We need the link between shoulder and elbow of a palletizing robot, 1,500 a year. Datum: shoulder axis at the robot's mid-plane, link upright, x forward, y left, z up.

- Shoulder gearbox output: 270 mm across, end face at y -100, eighteen M16 threads on 230 mm.
- Elbow output, at z 1,280: 226 mm across, end face at y -222, sixteen M16 on 184 mm.
- Balancer eye: 40 mm wide, 52 mm radius, for a 40 mm pin at x -223, y -168, z -47. The pin's 76 mm flange takes three M6 screws on 60 mm. The eye pulls up to 34 kN.
- Travel is -65° to 85° at the shoulder. Frame lugs at 191 to 258 mm radius, reaching out to y -92, end it, with faces at 163° and -31° from forward.
- Elbow lugs, at 178 to 230 mm radius and reaching out to y -208, stop at 248° and 284°.
- With the link upright, an M16 lock screw comes through the frame at 222 mm radius and 72°, and reaches y -90.
- Gauge pins of 8 mm set each joint's zero, at 222 mm radius and 81° about the shoulder and at 198 mm and 266° about the elbow.
- Other equipment needs ten M8 bosses, four on the inner face and six on the outer.
- A 30 mm cable bundle runs from joint to joint.

At full reach, bending comes to 23 kN m at the shoulder: 15.5 from the drive at its peak and 7.6 from the balancer. The link works in dusty halls.

Two joint faces 122 mm apart sideways, a cable path and a 34 kN pull suit one hollow casting. I use ductile iron, sand cast with two cores, with both hubs milled from both sides.

The body leans outward from shoulder to elbow, so that it runs directly between the two faces. At mid-height it is a closed box of 317 x 189 mm, bevelled on the outside, with walls about 10 mm thick. Its section modulus is about 650,000 mm³, so even the shoulder's 23 kN m would give only 35 MPa here, and the depth is there for stiffness.

Each hub locates its gearbox in a 6 mm deep seat. The screws go in from inside the hollow, through 28 mm of iron, and the open hubs let the cables in and out.

Two 24 mm ears hold the balancer pin on both sides, so each takes 17 kN. Their faced bosses stand 52 mm apart, which leaves 6 mm beside each face of the eye. A block at each joint carries rubber buffers, 40 mm across, to meet the lugs.

The model, in FreeCAD:

```python
"""Lower arm."""

import math
import FreeCAD as App
import Part
from FreeCAD import Vector


class Side:
    """A flat face: its plane, and the sense of the plane's normal that points out of the metal."""

    def __init__(self, plane, sense=1):
        self.plane = plane
        self.sense = sense

    @property
    def out(self):
        return self.plane.Rotation.multVec(Vector(0, 0, 1)) * self.sense

    def up(self, height):
        return Side(App.Placement(self.plane.Base + self.out * height, self.plane.Rotation), self.sense)

    def at(self, u=0, v=0, turn=0):
        across = self.plane.Rotation.multVec(Vector(cos(turn), sin(turn), 0))
        out = self.out
        return App.Placement(self.plane.multVec(Vector(u, v, 0)), App.Rotation(across, out.cross(across), out, "ZXY"))


def sin(angle):
    return math.sin(math.radians(angle))


def cos(angle):
    return math.cos(math.radians(angle))


XZ = App.Rotation(Vector(1, 0, 0), 90)


def side(name, level):
    """The face at that level which looks along +Y or -Y; its u and v are x and z."""
    return Side(App.Placement(Vector(0, level, 0), XZ), -1 if name == "+Y" else 1)


def polar(radius, angle, centre=(0, 0)):
    return centre[0] + radius * cos(angle), centre[1] + radius * sin(angle)


def ring(circle, count, start=0, centre=(0, 0)):
    return [polar(circle / 2, start + 360 * k / count, centre) for k in range(count)]


def grid(us, vs, centre=(0, 0)):
    return [(centre[0] + u, centre[1] + v) for u in us for v in vs]


def oblong(centre, width, height, radius):
    a, b = width / 2 - radius, height / 2 - radius
    return [(centre[0] + u, centre[1] + v, radius) for u, v in ((a, -b), (a, b), (-a, b), (-a, -b))]


def corners(points, radius=0):
    """The outline of a polygon, given anticlockwise, with rounded corners; a third number is that corner's own radius."""
    circles = []
    for before, here, after in zip(points[-1:] + points, points, points[1:] + points[:1]):
        a, b = ((Vector(*p[:2]) - Vector(*here[:2])).normalize() for p in (before, after))
        r = here[2] if len(here) > 2 else radius
        centre = Vector(*here[:2])
        if r:
            centre = centre + (a + b) * (r / abs(a.cross(b).z))
        circles.append((centre.x, centre.y, math.copysign(r, b.cross(a).z)))
    return circles


def sector(inner, outer, start, end, centre=(0, 0)):
    """The outline of a lug between two radii and two angles."""
    return corners([polar(inner, start, centre), polar(outer, start, centre), polar(outer, end, centre), polar(inner, end, centre)], 7)


def arcs(outline, inset=0):
    """For each circle of an outline: its centre, its radius, and the angle where the belt meets it and how far it wraps."""
    normals = [math.degrees(math.atan2(b[1] - a[1], b[0] - a[0]) - math.acos((a[2] - b[2]) / math.dist(a[:2], b[:2])))
               for a, b in zip(outline, outline[1:] + outline[:1])]
    return [(c[:2], c[2] - inset, meets, (leaves - meets) % 360 - 360 * (c[2] < 0))
            for c, meets, leaves in zip(outline, normals[-1:] + normals, normals)]


def belt(outline, inset=0):
    if len(outline) == 1:
        x, y, r = outline[0]
        return Part.Wire([Part.Circle(Vector(x, y, 0), Vector(0, 0, 1), r - inset).toShape()])
    runs = [[Vector(*polar(r, start + wrap * f, centre)) for f in (0, 0.5, 1)] for centre, r, start, wrap in arcs(outline, inset)]
    edges = []
    for run, following in zip(runs, runs[1:] + runs[:1]):
        if run[0].distanceToPoint(run[2]) > 1e-6:
            edges.append(Part.Arc(*run).toShape())
        edges.append(Part.LineSegment(run[2], following[0]).toShape())
    return Part.Wire(edges)


LOWER_ARM = 1280
ELBOW = (0, LOWER_ARM)
CENTRE = (0, 0)
DRAFT = 1.5
STOCK = 4
LEAD_IN = 0.8
PITCH = {3: 0.5, 4: 0.7, 5: 0.8, 6: 1, 8: 1.25, 10: 1.5, 12: 1.75, 16: 2, 24: 3}
CLEAR = {3: 3.4, 4: 4.5, 5: 5.5, 6: 6.6, 8: 9, 10: 11, 12: 13.5, 16: 17.5, 24: 26}
SYNC_PIN = 8
THRUST_BOSS, THRUST_RISE, THRUST_STOCK = 58, 3, 3  # bosses that are faced from behind, through their own bore
REDUCER_2 = {"carrier": 270, "out_points": ring(230, 18, 5)}
REDUCER_3 = {"carrier": 226, "out_points": ring(184, 16, 11.25)}
PILOT_DEPTH = 6
SHOULDER_SYNC = (222, 81)
LOCK = (222, 72)
LOCK_HOLE = (17, 30)
BALANCER_Y = -168
ARM_PARTING, ARM_WALL = -236, 9
ARM_ROWS = [(0, 15, -185, 185, -104, 8, -246, -268, -170, 170),
            (130, 12, -150, 222, -112, 14, -262, -292, -90, 186),
            (260, 6, -110, 235, -134, 24, -276, -320, -22, 181),
            (420, 0, -104, 221, -149, 28, -287, -339, 10, 167),
            (650, 0, -115, 202, -168, 28, -302, -357, 0, 148),
            (880, 0, -126, 184, -191, 26, -319, -376, -12, 131),
            (1040, 0, -135, 172, -215, 15, -324, -376, -48, 124),
            (1160, -2, -145, 163, -224, 8, -315, -354, -92, 130),
            (LOWER_ARM, -4, -155, 155, -226, 7, -300, -322, -140, 140)]
LOWER_HUB, LOWER_HUB_FLOOR, LOWER_HUB_R = side("+Y", -94), side("-Y", -128), 157
UPPER_HUB, UPPER_HUB_FLOOR, UPPER_HUB_R = side("+Y", -216), side("-Y", -250), 126
CRANK, EAR_GAP, EAR_T = (-223, -47), 58, 24
EYE_GAP = EAR_GAP - 2 * THRUST_RISE
EYE_FACES = [side(name, BALANCER_Y).up(-EYE_GAP / 2) for name in ("+Y", "-Y")]
EAR = [(*CRANK, 45), (-135, -95, 12), (-162, 45, 12)]
EAR_FACE = side("-Y", BALANCER_Y - EAR_GAP / 2 - EAR_T)
SHOULDER_BLOCK = (CENTRE, 212, 268, 60, 92, -142, -60)  # about, radii, angles, y of root and crown
ELBOW_BLOCK = (ELBOW, 178, 234, 255, 277, -230, -178)
ELBOW_SYNC = (198, 266)
ARM_BOSSES = [(96, 640, -167), (-46, 645, -168), (35, 457, -152), (-33, 517, -157)]
ARM_OUTER_BOSSES = [(-10, 1022, -377), (90, 1022, -377), (115, 760, -365), (40, 555, -349), (42, 281, -323), (129, 251, -320)]
ARM_BOSS = [(0, -16), (27, -16), (26, -4), (16, 3, 8), (13.5, 10, 3), (0, 10)]
ARM_PAD = (199, 680)
DAMPER = (40, 20, 10)
EYE_R = 52
PIN = 40
PIN_FLANGE = 76
PIN_SCREWS = ring(60, 3)
BIG_CLAMP = (30, 59, 42, 40)
CLAMP_W = 30
STAND_SCREWS = grid((-47,), (-20, 20))
HUB_STAND = Side(LOWER_HUB_FLOOR.up(STOCK).at(*polar(60, 75), 75))
ELBOW_CLAMP = Side(UPPER_HUB_FLOOR.up(32).at(0, LOWER_ARM - 40, 90))


def prism(face, outline, height):
    return Part.Face(belt(outline)).transformed(face.plane.toMatrix()).extrude(face.out * height)


def edges_on(body, face):
    return [e for e in body.Edges if abs((e.CenterOfMass - face.plane.Base).dot(face.out)) < 1e-3]


def lofted(sections, edge=0, ruled=True):
    """A loft through (face, outline, inset); edge rounds the rim of the last one."""
    wires = [belt(*outline).transformed(face.plane.toMatrix()) for face, *outline in sections]
    body = Part.makeLoft(wires, True, ruled, False, 8)
    if edge:
        body = body.makeFillet(edge, edges_on(body, sections[-1][0]))
    return body


def slab(face, outline, height, edge=0):
    """A cast boss or pocket that rises from a face with draft."""
    return lofted([(face, outline), (face.up(height), outline, height * sin(DRAFT) / cos(DRAFT))], edge)


def spun(profile, places):
    """A profile revolved about the z axis of each place."""
    if sum(a[0] * b[1] - a[1] * b[0] for a, b in zip(profile, profile[1:] + profile[:1])) < 0:
        profile = profile[::-1]
    face = Part.Face(belt(corners(profile))).transformed(App.Placement(Vector(), XZ).toMatrix())
    body = face.revolve(Vector(0, 0, 0), Vector(0, 0, 1), 360)
    return [body.transformed(place.toMatrix()) for place in places]


def seat(face, points, steps, fit=0, above=6):
    """Stepped bores, each step (diameter, depth); the step numbered fit is a close fit with a lead-in."""
    profile, top = [(0, above)], above
    for k, (d, depth) in enumerate(steps):
        if k == fit:
            mouth = min(top, 0)
            if top > 0:
                profile.append((d / 2 + LEAD_IN, top))
            profile += [(d / 2 + LEAD_IN, mouth), (d / 2, mouth - LEAD_IN)]
        else:
            profile.append((d / 2, top))
        profile.append((d / 2, -depth))
        top = -depth
    return spun(profile + [(0, top)], [face.at(*p) for p in points])


def holes(face, points, d, depth, kind="drill", through=False):
    """Holes that are drilled, tapped or reamed."""
    top = -depth - (1 if through else 0)
    profile = [(0, 1), (d / 2, 1), (d / 2, top)]
    if kind == "tap" and not through:
        pitch = PITCH[d]
        top -= 2 * pitch  # pitches that the drill goes past the tap in a blind hole
        profile += [((d - pitch) / 2, -depth), ((d - pitch) / 2, top)]
    return spun(profile + [(0, top)], [face.at(*p) for p in points])


def clamp_points(clamp):
    return grid((0,), (-clamp[3] / 2, clamp[3] / 2))


def clamp_pad(face, clamp, height):
    return slab(face.up(-height), oblong(CENTRE, CLAMP_W + 8, clamp[1] + 8, 8), height, 2)


def clamp_holes(face, clamp):
    return holes(face, clamp_points(clamp), 6, 11, "tap")


def sync_hole(face, point, depth):
    return holes(face, [point], SYNC_PIN, depth, "ream")


def thrust_boss(face, centre):
    return slab(face.up(-THRUST_RISE - 1), [(*centre, THRUST_BOSS / 2)], THRUST_RISE + 1 + THRUST_STOCK)


def thrust_face(face, centre):
    return seat(face, [centre], [(THRUST_BOSS + 4, 0)], None, THRUST_STOCK + 1)


def pin_cuts(face, centre, depth):
    """The faced bore and the threads of a flanged pin."""
    return [seat(face, [centre], [(PIN_FLANGE + 4, 0), (PIN, depth)], 1),
            holes(face, [(centre[0] + u, centre[1] + v) for u, v in PIN_SCREWS], 6, 12, "tap")]


def arm_plane(z, lean):
    return Side(App.Placement(Vector(0, 0, z), App.Rotation(Vector(0, 1, 0), lean)))


def arm_section(z, lean, rear, front, inner, edge, bevel, outer, flat_rear, flat_front):
    near, far = ((y - ARM_PARTING) * sin(DRAFT) for y in (inner, bevel))
    return arm_plane(z, lean), corners([(flat_rear, outer, 14), (flat_front, outer, 14), (front + far, bevel, 20), (front, ARM_PARTING), (front - near, inner, edge),
                                        (rear + near, inner, edge), (rear, ARM_PARTING), (rear - far, bevel, 20)])


def arm_room(wall):
    """Sections of the hollow that joins the two hubs."""
    rows = [list(row) for row in ARM_ROWS[1:-1]]
    rows[0][4], rows[-1] = -124, (1185, -2, -145, 160, -246, 8, -310, -344, -100, 131)
    return [(arm_plane(z, lean), corners([(flat_rear + wall / 2, outer + wall * 1.2), (flat_front - wall / 2, outer + wall * 1.2), (front - wall - 2, bevel + wall / 2), (front - wall - 2, inner - wall),
                                          (rear + wall + 2, inner - wall), (rear + wall + 2, bevel + wall / 2)], 20))
            for z, lean, rear, front, inner, _, bevel, outer, flat_rear, flat_front in rows]


def damper_seats(block):
    """The two flanks of a stop block, each with its origin where the damper stands."""
    about, inner, outer, start, end, root, crown = block
    seats = []
    for angle, way in ((start, -1), (end, 1)):
        x, z = polar((inner + outer) / 2 - 2, angle, about)
        a, b = polar(1, angle + 90 * way)
        rise = crown - root - DAMPER[0] / 2 + 2
        back = rise * sin(DRAFT) / cos(DRAFT)
        normal = Vector(a * cos(DRAFT), sin(DRAFT), b * cos(DRAFT))
        seats.append(Side(App.Placement(Vector(x - a * back, root + rise, z - b * back), App.Rotation(Vector(0, 0, 1), normal))))
    return seats


def lower_arm_casting():
    arm = lofted([arm_section(*row) for row in ARM_ROWS], ruled=False)
    for row, way in ((ARM_ROWS[0], 1), (ARM_ROWS[-1], -1)):
        face, outline = arm_section(*row)
        half = [(0, row[7], 0), *outline[1:5], (0, row[4], 0)]
        profile = Part.Face(belt(half)).transformed(face.plane.toMatrix())
        arm = arm.fuse(profile.revolve(Vector(0, 0, row[0]), Vector(0, way, 0), 180))
    for boss in (slab(LOWER_HUB.up(-26), [(*CENTRE, 152)], 26 + STOCK),
                 slab(UPPER_HUB.up(-14), [(*ELBOW, 128)], 14 + STOCK),
                 slab(side("+Y", BALANCER_Y + EAR_GAP / 2), EAR, EAR_T, 5),
                 slab(side("-Y", BALANCER_Y - EAR_GAP / 2), EAR, EAR_T + 3, 4)):
        arm = arm.fuse(boss)
    arm = arm.cut(prism(side("+Y", BALANCER_Y - EAR_GAP / 2), [(*CRANK, EYE_R + 4)], EAR_GAP)).removeSplitter()

    bosses = [thrust_boss(face, CRANK) for face in EYE_FACES]
    for about, inner, outer, start, end, root, crown in (SHOULDER_BLOCK, ELBOW_BLOCK):
        bosses.append(slab(side("+Y", root), sector(inner, outer, start, end, about), crown - root, 2))
    for name, points in (("+Y", ARM_BOSSES), ("-Y", ARM_OUTER_BOSSES)):
        bosses += spun(ARM_BOSS, [side(name, y).at(x, z) for x, z, y in points])
    for name in ("+Y", "-Y"):
        bosses.append(slab(side(name, ARM_PARTING), oblong(ARM_PAD, 20, 64, 7), 24, 4))
    for boss in bosses:
        arm = arm.fuse(boss)
    arm = arm.removeSplitter()

    for floor, centre, radius in ((LOWER_HUB_FLOOR, CENTRE, LOWER_HUB_R), (UPPER_HUB_FLOOR, ELBOW, UPPER_HUB_R)):
        arm = arm.cut(spun([(0, STOCK), (radius - 3, STOCK, 10), (radius + 3, 220), (0, 220)], [floor.at(*centre, -90)])[0])
    arm = arm.cut(lofted(arm_room(ARM_WALL), ruled=False))
    return arm.fuse(clamp_pad(ELBOW_CLAMP, BIG_CLAMP, 30)).removeSplitter()


UPPER_HUB_SCREWS = [(u, v + LOWER_ARM) for u, v in REDUCER_3["out_points"]]
LOWER_ARM_CUTS = [
    # shoulder seat, elbow seat
    seat(LOWER_HUB, [CENTRE], [(308, 0), (REDUCER_2["carrier"], PILOT_DEPTH)], 1),
    seat(UPPER_HUB, [ELBOW], [(260, 0), (REDUCER_3["carrier"], PILOT_DEPTH)], 1),
    # shoulder screw seats, elbow screw seats
    seat(LOWER_HUB_FLOOR, REDUCER_2["out_points"], [(28, 0)], None),
    seat(UPPER_HUB_FLOOR, UPPER_HUB_SCREWS, [(28, 0)], None),
    *pin_cuts(EAR_FACE, CRANK, 2 * EAR_T + EAR_GAP + 1),
    *[thrust_face(face, CRANK) for face in EYE_FACES],
    sync_hole(side("+Y", SHOULDER_BLOCK[-1]), polar(*SHOULDER_SYNC), 16),
    # service lock
    holes(side("+Y", SHOULDER_BLOCK[-1]), [polar(*LOCK)], *LOCK_HOLE),
    sync_hole(side("+Y", ELBOW_BLOCK[-1]), polar(*ELBOW_SYNC, ELBOW), 16),
    # shoulder screws, elbow screws
    holes(LOWER_HUB_FLOOR, REDUCER_2["out_points"], CLEAR[16], 28, through=True),
    holes(UPPER_HUB_FLOOR, UPPER_HUB_SCREWS, CLEAR[16], 28, through=True),
    # stand screws
    holes(HUB_STAND, STAND_SCREWS, 6, 11, "tap"),
    clamp_holes(ELBOW_CLAMP, BIG_CLAMP),
    # damper
    *[holes(flank, [CENTRE], DAMPER[2], 14, "tap") for block in (SHOULDER_BLOCK, ELBOW_BLOCK) for flank in damper_seats(block)],
    # equipment boss
    *[holes(side("+Y", y + 10), [(x, z)], 8, 12, "tap") for x, z, y in ARM_BOSSES],
    *[holes(side("-Y", y - 10), [(x, z)], 8, 12, "tap") for x, z, y in ARM_OUTER_BOSSES]]

arm = lower_arm_casting()
for tools in LOWER_ARM_CUTS:
    arm = arm.cut(tools)

result = arm.removeSplitter()
Part.show(result)
```
